Each drive wheel of a 12 kg robotic mower needs a body between a steel drive hub and a soft tread that is moulded over it afterwards under pressure. From the hub's inner face, the hub reaches 13 mm outward, with a hexagon 21 mm across flats between two round ends of 16.6 mm, and is clamped by an M8 flange nut; the tread runs from 31 mm inward to 24 mm outward with its base surface about 206 mm across at the edges and 212 mm in the middle, under 26 evenly spaced studs, a back cover takes three 4 mm screws at 70 mm radius from the inner side, and nothing may stand more than 30 mm outward. The wheel passes 6.5 N m at peak and may carry the whole 118 N, in mud and wet grass; 40,000 are needed a year.

The tread's moulding pressure decides the shape. The rim is about 3 mm thick and 184 mm across, and left to itself it would cave in. So it is open at the back and has no undercut, and a steel core can bear it from inside during the second shot.

I use PP-GF30, which is stiff and takes a bonded TPE. It is moulded round the hub, whose hexagon passes the torque.

At the rim that torque is 6.5 / 0.092 = 71 N. To hold the tread against it, 78 thin keels stand across the rim, 9 mm high, with every third one 12 mm.

From the rim a dished web falls 12 mm to the hub. Five forked spokes stand on it, cored from behind so that they don't make thick lumps, and one gap between them holds a plate. Four ribs brace the hub behind, and three bosses take the back cover's screws.

The part in CadQuery (millimetres):

```python
"""Wheel centre. z runs outward along the axle from the mower's middle, and the hub's inner face is at z = 205. The rim is open at the back and has no undercut, so that steel bears it from inside while the tread is moulded on."""

import math
import cadquery as cq

WALL = 3
DRAFT, PIN_DRAFT = 1, 0.6
BOSS = 8
PILOT = 3.2
TREAD_IN, TREAD_OUT, HUB_FACE = 174, 229, 235
RIM_R = 92.2
CENTRE_R = 89
DISH_R = 75
TREAD_SIDE = 3
LUGS = 13
SPOKES, SPOKE_WIDTH, SPOKE_DRAFT, FORK_R, FORK_ANGLE, DISH_Z, PLATE_Z = 5, 4, 12, 32, 42, 219, 227.5
CAP_R, SEAT_Z, NUT_Z = 18, 205, 218
BACK_SCREW_R, BACK_SCREWS, BACK_SCREW_FROM = 70, 3, 12


def tan(degrees):
    return math.tan(math.radians(degrees))


def polar(r, degrees, about=(0, 0)):
    return about[0] + r * math.cos(math.radians(degrees)), about[1] + r * math.sin(math.radians(degrees))


def both(half):
    """The corners of the left side, front to rear, and those of the right side after them."""
    return [*half, *[(x, -y) for x, y in reversed(half) if y]]


def outline(corners):
    """A closed profile on XZ through corners (x, z) or (x, z, radius). The first corner is sharp."""
    points = [cq.Vector(*c[:2]) for c in corners]
    profile = cq.Workplane("XZ").moveTo(*corners[0][:2])
    for k, corner in enumerate(corners[1:], 1):
        at = points[k]
        if len(corner) == 2:
            profile = profile.lineTo(at.x, at.y)
            continue
        r = corner[2]
        come, go = (at - points[k - 1]).normalized(), (points[(k + 1) % len(points)] - at).normalized()
        half_turn = come.getAngle(go) / 2
        run = r * math.tan(half_turn)
        start, end = at - come * run, at + go * run
        middle = at + (go - come).normalized() * (r / math.cos(half_turn) - r)
        profile = profile.lineTo(start.x, start.y).threePointArc((middle.x, middle.y), (end.x, end.y))
    return profile.close()


def block(corners, z0, z1, draft=DRAFT, inset=0):
    """The outline at z0, extruded up or down to z1 and narrowing by the draft."""
    plan = cq.Workplane("XY", origin=(0, 0, z0)).polyline(corners).close()
    if inset:
        plan = plan.offset2D(-inset, "intersection")
    return plan.extrude(z1 - z0, taper=draft)


def peg(at, d, z0, z1):
    """A boss or core pin, d across at z0 and narrowing toward z1."""
    high = abs(z1 - z0)
    cone = cq.Solid.makeCone(d / 2, d / 2 - high * tan(PIN_DRAFT), high, cq.Vector(*at, z0), cq.Vector(0, 0, z1 - z0))
    return cq.Workplane(obj=cone)


def pilot(at, d, z0, z1):
    """A cored hole for a thread-forming screw, d across at half its depth."""
    return peg(at, d + abs(z1 - z0) * tan(PIN_DRAFT), z0, z1)


def rib(x0, x1, thick, z0, z1):
    """A wall along x from x0 to x1, rooted at z0."""
    return block([(x0, -thick / 2), (x1, -thick / 2), (x1, thick / 2), (x0, thick / 2)], z0, z1, PIN_DRAFT)


def across(corners, y):
    """A side profile (x, z), extruded from -y to y."""
    return outline(corners).extrude(y, both=True)


def turned(corners):
    """A profile (r, z), revolved about the axle."""
    return outline(corners).revolve(360, (0, 0, 0), (0, 1, 0))


def ring(solid, count, start=0, first=0):
    """Copies of the solid about the axle, count to the full turn, leaving out those before the first."""
    shape = solid.val()
    return cq.Workplane("XY").newObject(
        [shape.rotate((0, 0, 0), (0, 0, 1), start + 360 * k / count) for k in range(first, count)]
    )


DRIVE_HUB_LONG, DRIVE_HUB_HEX, DRIVE_HUB_END, DRIVE_HUB_R = NUT_Z - SEAT_Z, 21, (16.6, 2.5), 14.6  # the plastic round it reaches to the last
BACK_SCREW_AT = [polar(BACK_SCREW_R, BACK_SCREW_FROM + 360 * k / BACK_SCREWS) for k in range(BACK_SCREWS)]
RIM_CREST, BACK_SEAT, KEY_R = 190, 204, 104.5
WHEEL_PLATE = both([(-CAP_R - 3, 6.5), (-30, 11.5), (-DISH_R + 4, 8.3)])


def drive_hub_body(z):
    """A hexagon with rounded corners between two round ends."""
    d, end = DRIVE_HUB_END
    hexagon = (
        cq.Workplane("XY", origin=(0, 0, z + end))
        .polygon(6, 2 * DRIVE_HUB_HEX / math.sqrt(3))
        .extrude(DRIVE_HUB_LONG - 2 * end)
        .edges("|Z")
        .fillet(2)
        .rotate((0, 0, 0), (0, 0, 1), 30)
    )
    return cq.Workplane("XY", origin=(0, 0, z)).circle(d / 2).extrude(DRIVE_HUB_LONG).union(hexagon)


def tread_keys():
    """Keels on the rim key the tread and part it into thin cells; every third one reaches up into a stud."""
    back, side = TREAD_IN + TREAD_SIDE, TREAD_OUT - TREAD_SIDE
    blade = rib(RIM_R - 3, KEY_R + 2, 2.8, RIM_CREST, side).union(rib(RIM_R - 3, KEY_R + 2, 2.8, RIM_CREST, back))
    tall, low = [
        across([(RIM_R - 1, back + 1), (KEY_R - 5, back + 1), (top, RIM_CREST), (top - 0.3, 213), (KEY_R - 5, side - 1), (RIM_R - 1, side - 1)], 2).intersect(blade)
        for top in (KEY_R, KEY_R - 3)
    ]
    keels = ring(tall, 2 * LUGS, 90)
    for k in (1, 2):
        keels = keels.add(ring(low, 2 * LUGS, 90 + 60 * k / LUGS))
    return keels


def wheel_pockets(floor, wall=0):
    """The pockets in and between the five forked spokes. The one that holds the plate is shallow."""
    half = 180 / SPOKES
    fork, next_fork = (FORK_R, 0), polar(FORK_R, half)
    vee = both([polar(70, FORK_ANGLE, fork), fork])
    field = both([polar(62, half - FORK_ANGLE, next_fork), next_fork, polar(12, half)])

    def pocket(plan, z):
        return block(plan, HUB_FACE, z, SPOKE_DRAFT, SPOKE_WIDTH / 2 - wall)

    return (
        ring(pocket(vee, floor), SPOKES)
        .add(ring(pocket(field, floor), SPOKES, 180, first=1))
        .add(pocket(field, PLATE_Z - wall).rotate((0, 0, 0), (0, 0, 1), 180))
    )


face, side, back = TREAD_OUT + 0.5, TREAD_OUT - TREAD_SIDE, TREAD_IN + TREAD_SIDE
body = turned([
    (RIM_R, RIM_CREST), (RIM_R - 0.5, side), (CENTRE_R, side), (CENTRE_R - 0.35, face, 0.4), (DISH_R, face + 1.5, 2), (DISH_R - 7, DISH_Z, 6), (CAP_R + 0.3, DISH_Z), (CAP_R, HUB_FACE - 2),
    (CAP_R - 2.5, HUB_FACE - 2), (CAP_R - 2.8, NUT_Z - 0.5), (0, NUT_Z - 0.5), (0, SEAT_Z + 0.5), (DRIVE_HUB_R - 0.2, SEAT_Z + 0.5),
    (DRIVE_HUB_R, DISH_Z - WALL - 1), (CAP_R, DISH_Z - WALL - 1), (CAP_R + 2, DISH_Z - WALL), (DISH_R - 5.2, DISH_Z - WALL, 9),
    (DISH_R + 1.8, face - 1.7, 1), (CENTRE_R - 3.2, face - WALL), (CENTRE_R - 2.9, side - WALL), (CENTRE_R - 0.5, side - WALL - 2), (CENTRE_R, back), (RIM_R - 0.2, back),
]).union(tread_keys())

# five forked spokes, cored from behind, and the plate between one pair
dish = turned([(CAP_R - 1.5, DISH_Z - 1), (DISH_R - 6.3, DISH_Z - 1), (DISH_R + 1.2, face), (DISH_R + 1.2, face + 1.3), (CAP_R + 0.4, HUB_FACE - 0.5), (CAP_R + 0.4, HUB_FACE - 2.5), (CAP_R - 1.5, HUB_FACE - 2.5)])
body = body.union(dish.cut(wheel_pockets(DISH_Z - 2))).union(block(WHEEL_PLATE, PLATE_Z - 1, face + 0.5))
behind = turned([(CAP_R + 2.5, DISH_Z - WALL - 0.5), (DISH_R + 1.5, DISH_Z - WALL - 0.5), (DISH_R + 1, face - 2), (CAP_R + 2.8, face)])
body = body.cut(behind.cut(wheel_pockets(DISH_Z - WALL - 2, 2.4))).cut(block(WHEEL_PLATE, PLATE_Z - 3, face - 2.2, inset=2.5))

# hub ribs and screw bosses
dish_face = turned([(0, DISH_Z - 1), (DISH_R - 6, DISH_Z - 1), (DISH_R + 1, face), (0, face)])
hub_rib = across(
    [(13, SEAT_Z + 1), (22, SEAT_Z + 1), (46, DISH_Z - WALL), (46, DISH_Z - 1), (CAP_R, DISH_Z - 1), (CAP_R, NUT_Z - 1), (13, NUT_Z - 1)], 1.5
).intersect(rib(0, 50, 2.4, DISH_Z, SEAT_Z))
body = body.union(ring(hub_rib, SPOKES, 180, first=1))
for at in BACK_SCREW_AT:
    boss = peg(at, BOSS + 0.3, DISH_Z - 0.5, BACK_SEAT).union(peg(at, BOSS + 0.3, DISH_Z - 0.5, face - 2)).cut(dish_face)
    body = body.union(boss).cut(pilot(at, PILOT, BACK_SEAT, DISH_Z - 1))

result = body.cut(drive_hub_body(SEAT_Z))
```
